- Soft wipers for the main roller of a robot vacuum cleaner. They flick grit and hair off hard floors toward the suction port.
- Datum: the middle of the roller, on its axis.
- They sit on an ABS tube, 22 mm across and 153 mm long, and must not creep or peel.
- The floor is 19.5 mm from the axis. The housing's wall is 21.2 mm from it.
- Two cross bars, 1.6 mm wide, pass under the roller at 30 mm on either side of the middle. They can rise to 12.7 mm from the axis.
- The same tube carries rows of bristles, which need free surface between the wipers.
- Speed 1,300 rpm. The pull at the tip is 2 N in normal use and 8 N in a jam.
- Dust, hair and damp crumbs; 50,000 sets a year.

TPE is moulded straight onto the ABS tube, so all wipers are one piece and nothing has to be threaded or glued. Rings 2 mm wide and 1.3 mm high tie the ends together, where peeling would start.

There are four blades, reaching 19.9 mm from the axis. That is 0.4 mm into the floor and 1.3 mm clear of the housing. Each tapers from 1.7 mm at the root to 1.1 mm at the tip, so the bend spreads along the blade instead of gathering at the root.

Straight blades would slap the floor 87 times a second. These twist by 70° along the tube. With 0.4 mm of overlap a blade touches over about 23°, and 70 + 23 is more than the 90° between blades. Some part of a blade is therefore always on the floor.

At each cross bar the blades are notched 3.2 mm wide, down to 12.1 mm from the axis, which clears the bar at its highest. The helix asks for a mould split round the roller.

CAD program (CadQuery, mm):

```python
"""Roller blades. Four helical blades between two rings, notched where the guard's bars pass."""

import cadquery as cq

ROLLER_R = 20.5
ROLLER_X = (-76, 81)
CORE_R = 11
BLADE_R = 19.9
BLADES = 4
BLADE_TWIST = 70
GUARD_BAR_X = (-27.5, 32.5)
ROLLER_MID = sum(ROLLER_X) / 2
SIDES = (1, -1)  # left, right

CORE_HALF = (ROLLER_X[1] - ROLLER_X[0]) / 2 - 2


def blade_angle(z):
    return BLADE_TWIST * z / (2 * CORE_HALF) - 180 / BLADES


blade = (
    cq.Workplane("XY", origin=(0, 0, -CORE_HALF))
    .polyline([(CORE_R - 1, -0.9), (BLADE_R, -0.55), (BLADE_R, 0.55), (CORE_R - 1, 0.9)])
    .close()
    .twistExtrude(2 * CORE_HALF, BLADE_TWIST)
    .rotate((0, 0, 0), (0, 0, 1), blade_angle(-CORE_HALF))
)

blades = blade
for k in range(1, BLADES):
    blades = blades.union(blade.rotate((0, 0, 0), (0, 0, 1), k * 360 / BLADES))
for way in SIDES:
    blades = blades.union(
        cq.Workplane("XY", origin=(0, 0, way * CORE_HALF)).circle(CORE_R + 1.3).extrude(-way * 2)
    )

blades = blades.cut(
    cq.Workplane("XY", origin=(0, 0, -CORE_HALF - 1)).circle(CORE_R).extrude(2 * CORE_HALF + 2)
)
for x in GUARD_BAR_X:
    blades = blades.cut(
        cq.Workplane("XY", origin=(0, 0, x - ROLLER_MID - 1.6))
        .circle(ROLLER_R + 1)
        .circle(CORE_R + 1.1)
        .extrude(3.2)
    )

result = blades
```
